A handheld plastic welder has six keys and a display on top of its rear handle. This part frames them and carries the display board. We need 1,000 a year.

Datum: centre of the handle's opening on the outer skin; u forward, v left, depth downward.
- Opening 94.4 x 58.4 mm, corner radius 6. The wall is 2.5 thick and falls away at 2° to both sides of the middle line.
- The handle closes round the part from both sides. Three ribs (u = -34, 0, 34) support its long sides from v = 27 outward, at depth 5.8.
- Keys 11 x 13 at (-2, 17.5), (14.5, 17.5), (31, 17.5), (-26, -17.5), (-26, 0), (-26, 17.5); their common sheet has its top at depth 4.1, the key tops lie at depth 1.
- Window 42.8 x 31.8 x 1 at (14.5, -8.5), glued in from above.
- Display board: top at depth 9.4, held by 2.2 mm tapping screws at (±42, ±21).
- Knocks, dust and gloved thumbs.

The handle closes round the panel from both sides, so it can trap it without screws. I mould it in flame-retardant polycarbonate, which is tough against knocks and suits the many openings at this volume.

The face is 94 x 58 mm and lies 2 mm deep, so the keys stand 1 mm proud of it yet stay below the skin. The plate is 2.1 mm thick, with a 1.8 mm rim that reaches down to the ribs at 5.8. At each end a tab 40 mm wide runs 2.8 mm under the handle's wall. Its top lies at 3.25, because 20 mm from the middle line the wall's underside has dropped from 2.5 to 3.2.

Key openings leave 0.2 mm all round. The window sits in a recess 1 mm deep, on a ledge 1.5 mm wide. Four posts, Ø5 and 5.3 mm long, set the board's height; their tapered pilot holes take the screws.

At the panel's ends the rim carries no load from the ribs, and there it is only 1.2 mm thick. That leaves 1.1 mm between it and each post; a 2 mm rim would leave 0.3 mm, too thin for the steel that forms the gap. Rim, tabs and openings have 1° of draft, so that they come out of the mould. It is taken off the plastic, which widens the gaps by less than 0.1 mm. Polycarbonate cracks from notches when it is knocked, so the roots of posts, rim and tabs have a radius of 0.3 mm.

The model, in build123d:

```python
"""Panel."""

from build123d import *

GAP = 0.2  # between mouldings
WALL = 2.5
PANEL_LENGTH = 94
PANEL_WIDTH = 58
PANEL_SINK, PANEL_FLANGE_SINK, PANEL_BACK = 2, 4.1, 5.8
PANEL_DRAFT, PANEL_ROOT_RADIUS = 1, 0.3
KEYS = [(u, 17.5) for u in (-2, 14.5, 31)] + [(-26, v) for v in (-17.5, 0, 17.5)]
KEY_SIZE = (11, 13)
WINDOW_AT = (14.5, -8.5)
WINDOW_SIZE = (43, 32)
PANEL_POSTS = [(u, v) for u in (-42, 42) for v in (-21, 21)]
DISPLAY_BOARD_SINK = 11
BOARD_THICKNESS = 1.6
UP = (0, 0, 1)


def boss(d, at, way, length, end_d=None, mode=Mode.ADD):
    plane = Plane(at, z_dir=way)
    add(Solid.make_cone(d / 2, end_d / 2, length, plane) if end_d else Solid.make_cylinder(d / 2, length, plane), mode=mode)


def drill(d, at, way, depth, end_d=None):
    boss(d, at, way, depth, end_d, Mode.SUBTRACT)


def pad(size, radius, z0, z1, places=((0, 0),), mode=Mode.ADD, on=Plane.XY, draft=0):
    """Rounded rectangles at places (x, y), extruded from z0 to z1."""
    with BuildSketch(on.offset(z0)) as sketch:
        with Locations(*places):
            RectangleRounded(*size, radius)
    return extrude(sketch.sketch, z1 - z0, taper=draft, mode=mode)


board = BOARD_THICKNESS - DISPLAY_BOARD_SINK
with BuildPart() as part:
    pad((PANEL_LENGTH, PANEL_WIDTH), 6, -PANEL_BACK, -PANEL_SINK, draft=PANEL_DRAFT)
    pad((PANEL_LENGTH + 6, 40), 2, -PANEL_BACK, -WALL - 0.75, draft=PANEL_DRAFT)  # tabs under the handle's wall
    tab_roots = [(u, v, z) for u in (-PANEL_LENGTH / 2, PANEL_LENGTH / 2) for v, z in ((-20, 1 - PANEL_BACK), (0, -WALL - 0.75), (20, 1 - PANEL_BACK))]
    fillet([part.edges().sort_by_distance(place)[0] for place in tab_roots], PANEL_ROOT_RADIUS)
    # The rim is thinner at the ends, which leaves room for mould steel beside the posts
    pad((PANEL_LENGTH - 2.4, PANEL_WIDTH - 3.6), 4, -PANEL_BACK, -PANEL_FLANGE_SINK, mode=Mode.SUBTRACT, draft=PANEL_DRAFT)
    for u, v in PANEL_POSTS:
        boss(5, (u, v, board), UP, -PANEL_FLANGE_SINK - board, 5.4)
    fillet(part.edges().filter_by_position(Axis.Z, -PANEL_FLANGE_SINK - 0.01, 0.01 - PANEL_FLANGE_SINK), PANEL_ROOT_RADIUS)  # roots of rim and posts
    # The openings widen toward the face
    pad((KEY_SIZE[0] + 2 * GAP, KEY_SIZE[1] + 2 * GAP), 2.2, -PANEL_FLANGE_SINK, 0, KEYS, Mode.SUBTRACT, draft=-PANEL_DRAFT)
    pad(WINDOW_SIZE, 1, -PANEL_SINK - 1, 0, [WINDOW_AT], Mode.SUBTRACT, draft=-PANEL_DRAFT)
    pad((WINDOW_SIZE[0] - 3, WINDOW_SIZE[1] - 3), 1, -PANEL_FLANGE_SINK, 0, [WINDOW_AT], Mode.SUBTRACT, draft=-PANEL_DRAFT)
    for u, v in PANEL_POSTS:
        drill(1.8, (u, v, board), UP, 5.5, 1.65)

result = part.part
```
